Connect a robot arm to its pedestal. The datum is the arm's mounting face, on the base axis.

Above: a foot of 190 mm diameter, hollow inside 136 mm, held by four M8 screws on a 170 mm circle, the first on +x. Two 8 mm pins on the same circle, at 45° and 225°, locate it and stand up 8 mm. Below: a 120 mm square steel head with M12 threads at ±35, ±35 mm and a 40 mm cable bore. The arm's cable is threaded through with its 24 mm plug on.

On the -y side, 100 mm from the axis, a small bracket is held by two M5 screws at x = -45 and +20, 10 mm below the datum.

The arm brings up to 410 N m. Its tool is 1.3 m out, so stiffness matters. 100 a year.

The two bolt patterns can't meet directly: the arm's screws are 85 mm out, beyond the 120 mm head. The plate has to carry the moment across that step. 410 N m over the 170 mm circle pulls 2.4 kN at one screw, 50 mm outside the M12 row. A 200 mm wide, 20 mm thick plate in 6061-T6 bends about 0.01 mm there. At half the thickness it would be eight times that, and the tool would feel it.

The thickness also gives the M8 screws a full thread in aluminium. The M12 heads are sunk 10 mm and stand 2 mm proud, inside the foot's hollow. The pin holes are reamed 12 mm deep.

It is milled from plate, with pin holes and mounting face in one set-up, so that they agree. The 40 mm bore continues the head's. The two M5 threads go into the side's middle, 10 mm deep. Corners have a 15 mm radius.

The model, in build123d:

```python
"""Arm plate. z = 0 is the arm's mounting face."""

import math
from types import SimpleNamespace
from build123d import *

FOOT_PCD = 170
FOOT_PIN = 8
FOOT_PIN_PHASE = 45
TUBE_T = 3
ARM_PLATE = 200
ARM_PLATE_T = 20
ARM_PLATE_R = 15
HEAD_BOLT = 35
HEAD_SUNK = 10
CABLE_BORE = 40
VALVE_SCREWS = (-45, 20)
PITCH = {2: 0.4, 3: 0.5, 4: 0.7, 5: 0.8, 6: 1, 8: 1.25, 10: 1.5, 12: 1.75, 16: 2, 20: 2.5}
CLEAR = {3: 3.4, 4: 4.5, 5: 5.5, 6: 6.6, 8: 9, 10: 11, 12: 13.5, 16: 17.5}
COUNTERBORE = {3: 6, 4: 7.5, 5: 9.5, 6: 11, 8: 15, 12: 20}
DOWN = (0, 0, -1)


def outline(corners):
    """A face through corners (x, y) or (x, y, radius)."""
    edges, ends = [], []
    for before, here, after in zip([corners[-1], *corners], corners, [*corners[1:], corners[0]]):
        p, r = Vector(*here[:2]), here[2] if len(here) > 2 else 0
        if not r:
            ends.append((p, p))
            continue
        a, b = (Vector(*before[:2]) - p).normalized(), (Vector(*after[:2]) - p).normalized()
        half = math.acos(a.dot(b)) / 2
        ends.append((p + a * (r / math.tan(half)), p + b * (r / math.tan(half))))
        edges.append(Edge.make_three_point_arc(ends[-1][0], p + (a + b).normalized() * (r / math.sin(half) - r), ends[-1][1]))
    edges += [Edge.make_line(p[1], q[0]) for p, q in zip(ends, [*ends[1:], ends[0]]) if (p[1] - q[0]).length > 1e-6]
    face = Face(Wire.combine(edges)[0])
    return face if face.normal_at().Z > 0 else -face


def oblong(length, width, r=0, at=(0, 0)):
    return outline([(at[0] + a * length / 2, at[1] + b * width / 2, r) for a, b in ((-1, -1), (1, -1), (1, 1), (-1, 1))])


def half_section(steps):
    """What a round piece is revolved from: corners (diameter, z), or (diameter, z, chamfer)."""
    corners = []
    for before, here, after in zip([steps[-1], *steps], steps, [*steps[1:], steps[0]]):
        p = Vector(here[0] / 2, here[1])
        cut = [p + (Vector(q[0] / 2, q[1]) - p).normalized() * here[2] for q in (before, after)] if len(here) > 2 else [p]
        corners += [(q.X, q.Y) for q in cut if not corners or math.dist(corners[-1], (q.X, q.Y)) > 1e-6]
    return Plane.XZ * outline(corners)


def spun(steps):
    return Solid.revolve(half_section(steps), 360, Axis.Z)


def rod(d, low, high, at=(0, 0)):
    return Solid.make_cylinder(d / 2, high - low, Plane((*at, low)))


def polar(r, angle):
    return r * math.cos(math.radians(angle)), r * math.sin(math.radians(angle))


def circle_of(pcd, count, z, phase=0):
    return [(*polar(pcd / 2, phase + 360 * k / count), z) for k in range(count)]


def square_of(x, y, z):
    return [(a * x, b * y, z) for a in (-1, 1) for b in (-1, 1)]


def facing(at, out):
    """The place at a point whose z looks along out."""
    return Plane(at, z_dir=out).location


def drill(piece, points, along, d=0, depth=0, tap=0, pitch=0, through=False, sink=0, counterbore=None, ream=False):
    """Holes from points along a direction (one, or one each). A tapped hole is drawn at its major diameter as deep as depth."""
    pitch = pitch or PITCH.get(tap, 0)
    d = round(tap - pitch, 2) if tap else d
    deep = depth + (2.5 * pitch if tap and not through else 0)
    steps = [(0, 0), *([(sink, 0), (tap or d, (d - sink) / 2)] if sink else [(counterbore[0], 0), (counterbore[0], -counterbore[1]), (d, -counterbore[1])] if counterbore else [(tap or d, 0)])]
    steps += [(tap or d, -depth), (0, -depth)] if through else [*([(tap, -depth), (d, -depth)] if tap else []), (d, -deep), (0, -deep - 0.3 * d)]
    tool, ways = spun(steps), along if isinstance(along, list) else [along] * len(points)
    add([tool.moved(facing(p, -Vector(w))) for p, w in zip(points, ways)], mode=Mode.SUBTRACT)
    piece.holes = getattr(piece, "holes", []) + [
        SimpleNamespace(at=tuple(p), along=tuple(w), d=d, depth=depth, deep=deep, tap=tap, pitch=pitch, through=through, sink=sink, counterbore=counterbore, ream=ream)
        for p, w in zip(points, ways)]


def finished(piece):
    """The solid, with the turned section and the holes that its programs are written from."""
    part = piece.part
    part.profile, part.holes = getattr(piece, "section", None), getattr(piece, "holes", [])
    return part


def wall_holes(piece, points, along, wall=TUBE_T, **sizes):
    drill(piece, points, along, depth=wall, through=True, **sizes)


with BuildPart() as plate:
    extrude(oblong(ARM_PLATE, ARM_PLATE, ARM_PLATE_R), -ARM_PLATE_T)
    add(rod(CABLE_BORE, -ARM_PLATE_T, 0), mode=Mode.SUBTRACT)
    wall_holes(plate, square_of(HEAD_BOLT, HEAD_BOLT, 0), DOWN, ARM_PLATE_T, d=CLEAR[12], counterbore=(COUNTERBORE[12], HEAD_SUNK))
    wall_holes(plate, circle_of(FOOT_PCD, 4, 0), DOWN, ARM_PLATE_T, tap=8)
    drill(plate, circle_of(FOOT_PCD, 2, 0, FOOT_PIN_PHASE), DOWN, d=FOOT_PIN, depth=12, ream=True)
    drill(plate, [(x, -ARM_PLATE / 2, -ARM_PLATE_T / 2) for x in VALVE_SCREWS], (0, 1, 0), tap=5, depth=10)

result = finished(plate)
```
